After a waist belt is drawn tight, its free end comes back along the hip and would flap. A small holder on each hip keeps it flat.

- The belt is 38 mm webbing, 1 mm thick. Two layers pass through the holder: the belt itself and its returning end, which must slide by hand.
- Behind the belt is a fabric pad, 64 mm high, that can be sewn through above and below the webbing.
- Nothing hard may press on the hip.
- The wearer should find it by eye.
- Rain, sweat and daily adjustment. 4,000 a year.

A loop of webbing is soft, thin and quick to sew. It is 16 mm wide and 1 mm thick, in orange so that it shows, and a laser cuts it to length and seals the ends against fraying.

The bridge is 39 mm long, 1 mm more than the belt's width. It stands 2.1 mm above the pad, enough for two 1 mm layers with a little play, so the free end slides but lies flat.

At each end the webbing steps down at 60° to a 7 mm foot, which is sewn to the pad. Over both feet the loop spans about 59 mm, inside the pad's 64 mm. The cut length is about 61 mm.

The model, in CadQuery:

```python
"""Keeper, drawn with its outer side down: the pad lies on the feet at z = 1, and the bridge hangs 2.1 below it. x runs from the end of one foot to the end of the other."""

import math
import cadquery as cq

WEB_T, BELT_WEB = 1, 38
LAYER_GAP = 0.1
KEEPER_W, KEEPER_FOOT = 16, 7  # each webbing comes back from the buckle, through a keeper on the hip


def sin(degrees):
    return math.sin(math.radians(degrees))


def cos(degrees):
    return math.cos(math.radians(degrees))


KEEPER_STEP = (2 * WEB_T + LAYER_GAP - 3 * WEB_T * (1 - cos(60))) / sin(60)

# run and rise of a 60 degree bend, on its inside and its outside
IN_X, IN_Z = WEB_T * sin(60), WEB_T * (1 - cos(60))
OUT_X, OUT_Z = 2 * IN_X, 2 * IN_Z

result = (
    cq.Workplane("XZ")
    # underside, from the first foot to the last
    .hLine(KEEPER_FOOT)
    .tangentArcPoint((IN_X, -IN_Z))
    .polarLine(KEEPER_STEP, -60)
    .tangentArcPoint((OUT_X, -OUT_Z))
    .hLine(BELT_WEB + 1)
    .tangentArcPoint((OUT_X, OUT_Z))
    .polarLine(KEEPER_STEP, 60)
    .tangentArcPoint((IN_X, IN_Z))
    .hLine(KEEPER_FOOT)
    # and back along the top
    .vLine(WEB_T)
    .hLine(-KEEPER_FOOT)
    .tangentArcPoint((-OUT_X, -OUT_Z))
    .polarLine(KEEPER_STEP, -120)
    .tangentArcPoint((-IN_X, -IN_Z))
    .hLine(-BELT_WEB - 1)
    .tangentArcPoint((-IN_X, IN_Z))
    .polarLine(KEEPER_STEP, 120)
    .tangentArcPoint((-OUT_X, OUT_Z))
    .hLine(-KEEPER_FOOT)
    .close()
    .extrude(KEEPER_W / 2, both=True)
)
```
